To clean a pool's floor, the user connects a suction hose where the leaf basket sits. This part makes that connection: it closes the basket's top and carries the hose. It is set in place and removed by hand, with no tools.

Take the basket rim's upper face as z = 0. The rim is 160 mm across outside. Its opening is 120.8 mm at the top and narrows to 118.8 mm 5 mm down. The well around it is 164 mm across at the rim and open above for 178 mm.

Cleaner hoses end in soft cuffs of either 38 mm or 32 mm bore, and both must push on by about 25 mm. The flow is 6 m³/h, and the suction under the part reaches 0.05 bar.

Chlorinated water; 8,000 a year.

Suction does the holding: 0.05 bar on the opening presses the part down with about 57 N, so it needs no catch. It is a disc 160 mm across and 3 mm thick that lies on the rim. A ring 118 mm across reaches 5 mm into the basket and centres it with at least 0.6 mm of play.

One stepped spigot serves both cuffs. The lower part is 38 mm and the upper 32 mm, each with a slight taper for the cuff. The bore is 26.8 mm at its narrowest, where 6 m³/h runs at 3 m/s.

A plain disc would see about 1.25 × 0.005 × 60² / 3² = 2.5 MPa, little for ASA. Six ribs, 8 mm high, stiffen it round the spigot, where a pulled hose would bend it.

It is injection moulded. Every step narrows upward and the bore opens downward, so the tool needs no slides.

The model, in CadQuery:

```python
"""Vacuum plate."""

import cadquery as cq

ROOT = 1
SKIN = 3
BASKET_RIM = 80
BASKET_R = 62
BASKET_T = 2
HOSE_D = 38
SMALL_HOSE_D, CUFF_L = 32, 28  # the vacuum plate takes the cuff of a 38 or a 32 mm cleaner hose
HUB_L = 8
GRIP_RIBS = 6

ring, large, small, step = BASKET_R - BASKET_T - 1, HOSE_D / 2, SMALL_HOSE_D / 2, SKIN + HUB_L + CUFF_L

outline = [
    (large - 2.2, 0), (ring - 1.9, 0), (ring - 1.7, -5), (ring - 0.2, -5), (ring, 0), (BASKET_RIM, 0), (BASKET_RIM, SKIN),
    (large + 0.3, SKIN), (large - 0.3, step), (small + 0.25, step + SKIN), (small - 0.25, step + CUFF_L),
    (small - 2.6, step + CUFF_L), (small - 2.2, step + 2), (large - 2.8, step - 1),
]
roots = cq.selectors.NearestToPointSelector((ring - 1.9, 0, 0)) + cq.selectors.NearestToPointSelector((large + 0.3, SKIN, 0))
profile = cq.Sketch().polygon(outline + outline[:1]).vertices(roots).fillet(ROOT)

plate = cq.Workplane("XZ").placeSketch(profile).revolve(360, (0, 0, 0), (0, 1, 0))

# ribs bear the pump's suction
ribs = (
    cq.Workplane("XY", origin=(0, 0, SKIN))
    .polarArray(large - 1, 0, 360, GRIP_RIBS)
    .rect(BASKET_RIM - large - 3, 1.8, centered=(False, True))
    .extrude(HUB_L, taper=1)
)

result = plate.union(ribs)
```
